A drone stands on four slanted legs, and its tank and battery hang from them. This part joins one leg to the underside of the body.

- Datum: where the leg's axis meets the underside of a level aluminium plate, 2 mm thick. The leg leans 25° outward from vertical.
- The plate has four 3.4 mm holes, 13 mm inward and 6 mm outward of the datum, each at 15 mm to both sides. Screws come from above.
- The leg is a laminate tube, 16 mm outside. Its end lies 9 mm from the datum along its axis, with a 3.4 mm hole across it 13 mm further on.
- Landing: 67 N upward at the foot, 537 mm down the leg, counted without help from the tank's tray, which ties the legs together. In flight: 50 N of pull along it.
- Legs are replaceable with hand tools.
- Spray and rinsing water. Yearly need: 240.

The foot stands 227 mm outboard, so a landing puts 67 x 0.227 = 15.2 N m into the plate. A printed socket would creep under its screws; I mill this one from 6061.

The barrel is 21 mm outside and bored to 16.1 mm, 47 mm deep, down to a floor on which the leg stands. Its section modulus of 595 mm³ keeps the bending under 30 MPa, even beside the saw cut. The flange is 6 mm thick and 38 mm wide, tapped M3 right through. On landing it pries on its outer edge, and the two inner screws pull with about 300 N each. A gusset joins barrel and flange on that side.

A screw across barrel and leg, 22 mm from the datum, carries the pull in flight without relying on friction. At the mouth, a saw cut through one wall and a lug with an M3 screw take out the leg's play.

CAD program (CadQuery, mm):

```python
"""Leg socket."""

from math import cos, radians, sin
import cadquery as cq

SIDES = (1, -1)
M3_CLEAR, M3_SPOT = 3.4, 6.5
LEAD_IN = 0.5
COLLAR_LUG_W = 13
LUG_FILLET = 5.2
SLIT = 2
LEG_LEAN = 25
SOCKET_L, SOCKET_FLOOR, SOCKET_BARREL, SOCKET_BORE, SOCKET_SHOULDER = 56, 9, 21, 16.1, 14
SOCKET_FLANGE_IN, SOCKET_FLANGE_W, SOCKET_FLANGE_T, SOCKET_GUSSET = 18, 38, 6, 19
SOCKET_LUG, SOCKET_LUG_H, SOCKET_SCREW_AT, SOCKET_SAW_R, SOCKET_SAW_AT = 17.5, 10, 13.5, 25, (16, 65)
CROSS_AT, CROSS_GRIP, CROSS_SPOT = 22, 20, 8  # a screw through socket and leg carries the tank
SOCKET_SCREWS = [(-13, 15), (-13, -15), (6, 15), (6, -15)]

# the underside of the bottom plate, its normal pointing away from the leg
PLATE = cq.Plane(
    origin=(0, 0, 0),
    xDir=(-cos(radians(LEG_LEAN)), 0, sin(radians(LEG_LEAN))),
    normal=(-sin(radians(LEG_LEAN)), 0, -cos(radians(LEG_LEAN))),
)


def turn(point, angle):
    x, y = point
    return (x * cos(radians(angle)) - y * sin(radians(angle)), x * sin(radians(angle)) + y * cos(radians(angle)))


def rod(d, x, z, start, end):
    """A rod along y, from start to end."""
    return cq.Workplane("XZ", origin=(x, start, z)).circle(d / 2).extrude(start - end)


def under_plate(inward, down):
    """A point of the socket's side view, from where the leg's axis meets the bottom plate."""
    return turn((inward, down), -LEG_LEAN)


def socket_side():
    r, neck = SOCKET_BARREL / 2, SOCKET_L - SOCKET_LUG_H
    return (
        cq.Workplane("XZ")
        .polyline([
            under_plate(-r / cos(radians(LEG_LEAN)), 0),
            under_plate(SOCKET_FLANGE_IN, 0),
            under_plate(SOCKET_FLANGE_IN, SOCKET_FLANGE_T),
            (r, SOCKET_GUSSET),
            (r, neck),
            (SOCKET_LUG, neck),
            (SOCKET_LUG, SOCKET_L),
            (-r, SOCKET_L),
        ])
        .close()
        .extrude(SOCKET_FLANGE_W, both=True)
        .edges("|Y")
        .edges(cq.selectors.BoxSelector((r - 0.01, -1, 0), (r + 0.01, 1, SOCKET_L)))
        .fillet(LUG_FILLET)
    )


def socket_barrel():
    """A round barrel with a lug toward +x."""
    r, length = SOCKET_BARREL / 2, SOCKET_L - SOCKET_SHOULDER
    lug = cq.Workplane("XY", origin=(0, 0, SOCKET_SHOULDER)).box(
        SOCKET_LUG, COLLAR_LUG_W, length, centered=(False, True, False)
    )
    return (
        cq.Workplane("XY", origin=(0, 0, SOCKET_SHOULDER))
        .circle(r)
        .extrude(length)
        .union(lug)
        .edges("|Z")
        .edges(cq.selectors.BoxSelector((1, -r, 0), (r - 1, r, SOCKET_L)))
        .fillet(LUG_FILLET)
    )


def make_leg_socket():
    """Milled from aluminium, because the whole load hangs on it and every landing bends it. z runs down the leg."""
    r, bore, lug_z = SOCKET_BARREL / 2, SOCKET_BORE / 2, SOCKET_L - SOCKET_LUG_H / 2

    socket = (
        cq.Workplane("XY", origin=(-r, -r, -SOCKET_FLANGE_IN))
        .box(SOCKET_FLANGE_W + r, 2 * r, SOCKET_SHOULDER + SOCKET_FLANGE_IN, centered=False)
        .union(socket_barrel())
        .union(cq.Workplane(PLATE).box(2 * SOCKET_FLANGE_W, SOCKET_FLANGE_W, 2 * SOCKET_FLANGE_T))
        .intersect(socket_side())
    )

    leg_bore = (
        cq.Workplane("XZ")
        .polyline([
            (0, SOCKET_FLOOR),
            (bore, SOCKET_FLOOR),
            (bore, SOCKET_L - LEAD_IN),
            (bore + LEAD_IN, SOCKET_L),
            (0, SOCKET_L),
        ])
        .close()
        .revolve(360, (0, 0), (0, 1))
    )
    saw_cut = (
        cq.Workplane("XZ")
        .center(SOCKET_SAW_AT[0] + SOCKET_SAW_R, SOCKET_SAW_AT[1])
        .slot2D(4 * SOCKET_SAW_R, 2 * SOCKET_SAW_R)
        .extrude(SLIT / 2, both=True)
    )
    socket = socket.cut(leg_bore).cut(saw_cut)

    socket = (
        socket
        .cut(rod(M3_CLEAR, SOCKET_SCREW_AT, lug_z, 0, r))
        .cut(rod(M3_SPOT, SOCKET_SCREW_AT, lug_z, COLLAR_LUG_W / 2, r))
        .cut(rod(3, SOCKET_SCREW_AT, lug_z, 0, -r))
        .cut(rod(M3_CLEAR, 0, CROSS_AT, -r, r))
    )
    for s in SIDES:
        socket = socket.cut(rod(CROSS_SPOT, 0, CROSS_AT, s * CROSS_GRIP / 2, s * SOCKET_BARREL))

    screws = cq.Workplane(PLATE).pushPoints(SOCKET_SCREWS).circle(3 / 2).extrude(-SOCKET_FLANGE_T)
    return socket.cut(screws)


result = make_leg_socket()
```
